Feeds a paint turbine and holds six M12 x 1 valve cartridges, 24 mm long behind their noses. One paint circuit fills to its dump while the other sprays.

Zero is the elbow's face. Ports lie on radius 34.5 every 20 degrees (air, pilots; earth at 320), on 22.5 every 60 (paints at 0, where little may be wasted, and 120, dumps opposite, rinses at 60 and 240), and on 46 at 45, 165, 225 and 285 (shaping air, out in front). Ten M6 screws of insulating plastic (PPS) lie on radius 59.8, from 6.4 degrees; the charge ring's 8 mm lead passes between two of them at 132.4. Two 6 mm pins stand 8 mm out of the elbow on radius 46, at 60 and 300.

The 84 mm turbine seats at 129: three M4 screws, radius 34.5, from 0, and two 4 mm dowels that reach 7 mm in, on radius 34.5 at 60 and on 38 at 180. A 5 mm tube, on radius 34.5 at 300, takes cup rinse to the outside of the cup. A 14 mm injector holder, flange 22 x 3, and the pieces behind it reach back to 95.

A charge ring at 80 kV, bore 108.4, seats at 10, keyed by a 4 mm pin on radius 59.3 at 95.5 degrees; its nut, open to 131.6, pulls from behind. The cover: M108 x 2 from 60 to 72, bore 104.4 at 122. 10 bar; 100 yearly.

Live parts surround this piece and pressure fills it, so it is turned from solid acetal, which insulates, and then drilled in a jig.

The body is 104 mm across: a cartridge whose shoulder lies at radius 27.5 ends at 51.5, just inside. Four valves open toward the central way, three at 91 mm and the cup rinse at 110. The two dump valves sit at 84 and 79. Their 3.5 mm ports cross the axis to the paint line opposite, just before its paint valve, so that a line fills without spraying. The two ports pass each other with 1.5 mm of wall.

The ways to the valves start with a wider hole, which guides the last drill. The one for the paint at 0 degrees is only 4.2 and 4 mm, to waste little.

The flange is 136 mm across, with a 131 mm neck behind it for the ring's nut. Grooves at 23 and 122 mm seal ring and cover. A hollow of 31 x 74 mm saves weight.

CAD program (CadQuery, mm):

```python
"""Valve body."""

import math
import cadquery as cq

UP, DOWN = (0, 0, 1), (0, 0, -1)
POINT = math.tan(math.radians(31))  # height of a 118 degree drill point, per mm of radius


class Thread:
    """A thread about a piece's axis, from its free end to a shoulder, with a relief of two pitches."""

    def __init__(self, d, pitch, male, start, shoulder):
        self.d = d
        self.pitch = pitch
        self.male = male
        self.start = start
        self.shoulder = shoulder

    @property
    def end(self):
        return self.shoulder - math.copysign(2 * self.pitch, self.shoulder - self.start)

    def points(self):
        r = self.d / 2
        relief, lead = (r - 0.75 * self.pitch, 0.7 * self.pitch) if self.male else (r + 0.2, 0.3)
        return [(r, self.start, -lead), (r, self.end), (relief, self.end), (relief, self.shoulder)]


class Drilled:
    """A hole. It ends in the drill's "point", or is "flat" or "through"; tap is (diameter, pitch, depth)."""

    def __init__(self, at, along, d, depth, end="point", tap=(), sink=0):
        self.at = at
        self.along = along
        self.d = d
        self.depth = depth
        self.end = end
        self.tap = tap
        self.sink = sink


def polar(r, angle, z=0.0):
    return (r * math.cos(math.radians(angle)), r * math.sin(math.radians(angle)), z)


def spaced(count, first=0):
    return [first + 360 * k / count for k in range(count)]


def reamed(at, along, d, depth):
    """A dowel's hole; the reamer stops 0.5 short of the drill's cone."""
    return Drilled(at, along, d, depth + 0.5)


def radial(r, angle, z, d, to, **more):
    """A hole toward the axis, from radius r in to radius `to`."""
    return Drilled(polar(r, angle, z), polar(-1, angle), d, r - to, **more)


def section(points):
    """Half a turned piece from (r, z) corners; a third number, negative, chamfers the corner."""
    outline = []
    for k, (r, z, *size) in enumerate(points):
        if not size:
            outline.append((r, z))
            continue
        for near in (points[k - 1], points[(k + 1) % len(points)]):
            share = -size[0] / math.dist((r, z), near[:2])
            outline.append((r + share * (near[0] - r), z + share * (near[1] - z)))
    return cq.Workplane("XZ").polyline(outline).close()


def cutter(hole):
    """The room that a hole takes."""
    r = hole.d / 2
    mouth = hole.tap[0] / 2 if hole.tap else r
    points = [(0, 0), (hole.sink / 2, 0), (mouth, hole.sink / 2 - mouth)] if hole.sink else [(0, 0), (mouth, 0)]
    if hole.tap:
        points.append((mouth, hole.tap[2]))
    if hole.tap and hole.tap[2] < hole.depth:
        points += [(r, hole.tap[2]), (r, hole.depth)]
    elif not hole.tap:
        points.append((r, hole.depth))
    points.append((0, hole.depth + r * POINT * (hole.end == "point")))
    tool = cq.Workplane("XZ").polyline(points).close().revolve(360, (0, 0), (0, 1)).rotate((0, 0, 0), (0, 0, 1), 50)
    return tool.val().moved(cq.Location(cq.Plane(hole.at, normal=hole.along)))


def cutters(holes):
    return [cutter(hole) for hole in holes]


M5 = (5, 0.8)
M12F = (12, 1)


class Line:
    """A hose and the drilled passage that continues it, at radius r and an angle about the axis."""

    def __init__(self, name, r, angle, tube):
        self.name = name
        self.r = r
        self.angle = angle
        self.tube = tube

    @property
    def bore(self):
        return {8: 5.5, 6: 4, 4: 3}[self.tube]

    def at(self, z):
        return polar(self.r, self.angle, z)


class Valve:
    """A size of cartridge, with its seat in its own nose. Radii are from the axis of the piece that it is screwed into."""

    def __init__(self, shoulder, nose, bore, port):
        self.shoulder = shoulder
        self.nose = nose
        self.bore = bore
        self.port = port


FLUID_R = 22.5
AIR_R = 34.5
SHAPING_R = 46
OUTER_R = 47
VALVE_PILOT = 7
VALVE_BORES = (9, 10)
VALVE_STEP = 4.3
PAINT_VALVE = Valve(AIR_R - VALVE_PILOT, 16.5, 7.3, 3)
DRIVES = [Line("drive", AIR_R, angle, 8) for angle in spaced(2, 80)]
BRAKE, BEARING_AIR, CUP_TAP = Line("brake", AIR_R, 140, 6), Line("bearing", AIR_R, 200, 6), Line("cup tap", AIR_R, 220, 4)
MICROPHONE = [Line("microphone in", AIR_R, 340, 6), Line("microphone out", AIR_R, 20, 6)]
TURBINE_LINES = [*DRIVES, BRAKE, BEARING_AIR, CUP_TAP, *MICROPHONE]
SHAPING = [*(Line("shaping", SHAPING_R, angle, 8) for angle in spaced(3, 45)), Line("shaping tap", SHAPING_R, 225, 4)]
EXHAUSTS = [Line("exhaust", AIR_R, angle, 8) for angle in spaced(3, 40)]
VENT = Line("vent", AIR_R, 100, 8)  # lets bearing air out of the hollow shaft, so that less of it blows through the cup
OUTLETS = [*EXHAUSTS, VENT]  # open into the arm, without hoses
EARTH, HIGH_VOLTAGE = Line("earth", AIR_R, 320, 4), Line("high voltage", OUTER_R, 110, 9)
PAINT_1, PAINT_2 = Line("paint 1", FLUID_R, 0, 6), Line("paint 2", FLUID_R, 120, 6)
DUMP_1, DUMP_2 = Line("dump 1", FLUID_R, PAINT_1.angle + 180, 8), Line("dump 2", FLUID_R, PAINT_2.angle + 180, 8)
INJECTOR_RINSE, CUP_RINSE = Line("injector rinse", FLUID_R, 240, 6), Line("cup rinse", FLUID_R, 60, 6)
FLUIDS = [PAINT_1, PAINT_2, DUMP_1, DUMP_2, INJECTOR_RINSE, CUP_RINSE]
PILOTS = [Line(f"{line.name} pilot", AIR_R, line.angle, 4) for line in FLUIDS]
SHARED_BODY_D = 4
SHARED_BODY_LEAD = (4.2, 36)
PASSING = [*TURBINE_LINES, *SHAPING, *FLUIDS[1:], *PILOTS]  # sealed at the elbow's face, as paint 1 is
PORT_RING = 6.07
SMALL_RING = 3.68
POCKET_DEPTH = 1.4
POCKET_D = {PORT_RING: 9.45, SMALL_RING: 7.1}
GROOVE_W = 2
BIG_GROOVE_DEPTH = 1.7
BIG_GROOVE_W = 2.8
DOWEL_D, DOWEL_L, DOWELS = 6, 16, [(46, 60), (46, 300)]  # at both ends of the elbow
ROD_WAY = 5.5
LEAD_D = 8
LEAD_WAY = 8.5
PLUG_L, LONG_PLUG_L = 5, 10  # in aluminium, and in acetal


def groove(r, floor, z, w=GROOVE_W):
    """The four corners of an O-ring groove at height z, upward."""
    return [(r, z - w / 2), (floor, z - w / 2), (floor, z + w / 2), (r, z + w / 2)]


def pocket(at, along, ring=PORT_RING):
    return Drilled(at, along, POCKET_D[ring], POCKET_DEPTH, "flat")


def dowel_holes(z, along, tight):
    d, depth = (DOWEL_D, DOWEL_L / 2) if tight else (DOWEL_D + 0.1, DOWEL_L / 2 + 0.5)
    return [reamed(polar(r, angle, z), along, d, depth) for r, angle in DOWELS]


def plugged(outside, angle, z, to, length=PLUG_L):
    """A cross drilling that leads a line inward; an M5 plug closes its mouth."""
    return radial(outside, angle, z, 4.2, to, tap=(*M5, length + 1.2))


def valve_bore(valve, outside, angle, z, to):
    """A cartridge's M12 x 1 thread, the bores of its three O-rings, and the port that leads on to radius `to`."""
    return [
        radial(outside, angle, z, 11, valve.shoulder + 13, tap=(*M12F, outside - valve.shoulder - 15)),
        radial(outside, angle, z, VALVE_BORES[1], valve.shoulder + VALVE_STEP),
        radial(valve.shoulder + VALVE_STEP, angle, z, VALVE_BORES[0], valve.shoulder),
        radial(valve.shoulder, angle, z, valve.bore, valve.nose),
        radial(valve.nose, angle, z, valve.port, to),
    ]


BODY_SCREW_R, BODY_SCREWS = 59.8, 10
RING_FEED = Line("ring feed", BODY_SCREW_R, 180 - math.degrees(math.asin(HIGH_VOLTAGE.at(0)[1] / BODY_SCREW_R)), LEAD_D)
BODY_SCREW_ANGLES = spaced(BODY_SCREWS, RING_FEED.angle + 180 / BODY_SCREWS)
BODY_L, BODY_R, BODY_PILOT_R, BODY_NECK, BODY_FLANGE = 129, 52, 54, 5.5, 10
BODY_THREAD = Thread(108, 2, True, 72, 56)  # takes the cover
RING_SEAL_Z, COVER_SEAL_Z, BODY_NECK_R, BODY_FLANGE_R, BODY_HOLLOW_R, BODY_HOLLOW_L = 23, 122, 65.5, 68, 15.5, 74
RING_BORE_R = BODY_PILOT_R + 0.2
COVER_BORE_R = BODY_R + 0.2
VALVE_Z = {PAINT_1: 91, PAINT_2: 91, INJECTOR_RINSE: 91, DUMP_1: 84, DUMP_2: 79, CUP_RINSE: 110}
BODY_GALLERY_D, BODY_WAY_D, BODY_LEAD_D, BODY_LEAD_L = 4, 5, 5.5, 65
PORT_TO = {DUMP_1: -FLUID_R, DUMP_2: -FLUID_R, CUP_RINSE: 6}  # a dump valve's port is teed into its paint line, across the axis
CAVITIES = dict.fromkeys([DUMP_1, DUMP_2], Valve(PAINT_VALVE.shoulder, PAINT_VALVE.nose, PAINT_VALVE.bore, 3.5))  # those two long ports take a stiffer drill
HOLDER_BORE_Z, HOLDER_R, HOLDER_FLANGE_R, HOLDER_FLANGE = 95, 7, 11, 3
TURBINE_SCREW_ANGLES = spaced(3)
INSERT_D = 5
INSERT_L = 10
TURBINE_PINS, TURBINE_PIN_D, TURBINE_PIN_L = [(AIR_R, 60), (38, 180)], 4, 14
BACK_RINSE = Line("back rinse", AIR_R, 300, 4)  # a branch of the cup rinse, to the outside of the cup
RINSE_TUBE_SEAT = 7
RINSE_SOCKET_D = 5.1
FINGERS = 8
RING_TURN = 28
RING_PIN_R = 59.3
RING_PIN_TURN = 1.5 * 360 / FINGERS
RING_PIN_D = 4
BODY = [
    (BODY_HOLLOW_R, 0, -0.5), (BODY_NECK_R, 0, -0.3), (BODY_NECK_R, BODY_NECK), (BODY_FLANGE_R, BODY_NECK), (BODY_FLANGE_R, BODY_FLANGE), (BODY_PILOT_R, BODY_FLANGE),
    *groove(BODY_PILOT_R, RING_BORE_R - BIG_GROOVE_DEPTH, RING_SEAL_Z, BIG_GROOVE_W),
    (BODY_PILOT_R, BODY_THREAD.shoulder, -0.5), *BODY_THREAD.points()[::-1], (BODY_R, BODY_THREAD.start),
    *groove(BODY_R, COVER_BORE_R - BIG_GROOVE_DEPTH, COVER_SEAL_Z, BIG_GROOVE_W), (BODY_R, BODY_L, -1),
    (HOLDER_FLANGE_R + 0.1, BODY_L), (HOLDER_FLANGE_R + 0.1, BODY_L - HOLDER_FLANGE), (HOLDER_R, BODY_L - HOLDER_FLANGE, -0.8), (HOLDER_R, HOLDER_BORE_Z), (0, HOLDER_BORE_Z),
    (0, BODY_HOLLOW_L), (BODY_HOLLOW_R, BODY_HOLLOW_L),
]


def stepped(line, depth):
    """A long way to a valve: a wider hole leads the last drill in"""
    d, (lead_d, lead_l) = (SHARED_BODY_D, SHARED_BODY_LEAD) if line == PAINT_1 else (BODY_WAY_D, (BODY_LEAD_D, BODY_LEAD_L))
    return [Drilled(line.at(0), UP, lead_d, lead_l), Drilled(line.at(lead_l), UP, d, depth - lead_l)]


BODY_HOLES = [
    *(Drilled(line.at(0), UP, 5.5 if line.tube == 8 else BODY_WAY_D, BODY_L, "through") for line in [*TURBINE_LINES, *SHAPING, *OUTLETS]),
    Drilled(EARTH.at(0), UP, ROD_WAY, BODY_L, "through"),
    *(pocket(line.at(0), UP) for line in [*PASSING, PAINT_1]),
    *(pocket(line.at(BODY_L), DOWN) for line in TURBINE_LINES),
    *(hole for line, pilot in zip(FLUIDS, PILOTS) for hole in [
        *stepped(line, VALVE_Z[line]),
        *stepped(pilot, VALVE_Z[line]),
        *valve_bore(CAVITIES.get(line, PAINT_VALVE), BODY_R, line.angle, VALVE_Z[line], PORT_TO.get(line, 1)),
    ]),
    Drilled((0, 0, HOLDER_BORE_Z), DOWN, BODY_GALLERY_D, HOLDER_BORE_Z - VALVE_Z[PAINT_1] + 1),
    plugged(BODY_R, BACK_RINSE.angle, VALVE_Z[CUP_RINSE], HOLDER_R - 1, LONG_PLUG_L),
    Drilled(BACK_RINSE.at(BODY_L), DOWN, BACK_RINSE.bore, BODY_L - VALVE_Z[CUP_RINSE]),
    Drilled(BACK_RINSE.at(BODY_L), DOWN, RINSE_SOCKET_D, RINSE_TUBE_SEAT, "flat", sink=RINSE_SOCKET_D + 1),
    Drilled(RING_FEED.at(0), UP, LEAD_WAY, BODY_FLANGE, "through"),
    *(Drilled(polar(BODY_SCREW_R, angle), UP, 6.6, BODY_FLANGE, "through") for angle in BODY_SCREW_ANGLES),
    Drilled(polar(RING_PIN_R, RING_TURN + RING_PIN_TURN), UP, RING_PIN_D, BODY_FLANGE, "through"),
    *dowel_holes(0, UP, tight=False),
    *(Drilled(polar(AIR_R, angle, BODY_L), DOWN, INSERT_D, INSERT_L, "flat") for angle in TURBINE_SCREW_ANGLES),
    *(Drilled(polar(AIR_R, angle, BODY_L), DOWN, 4.5, INSERT_L + 4) for angle in TURBINE_SCREW_ANGLES),
    *(reamed(polar(*pin, BODY_L), DOWN, TURBINE_PIN_D + 0.1, TURBINE_PIN_L / 2 + 0.5) for pin in TURBINE_PINS),
]

piece = section(BODY).revolve(360, (0, 0), (0, 1))

result = cq.Workplane(obj=piece.val().cut(*cutters(BODY_HOLES)).clean())
```
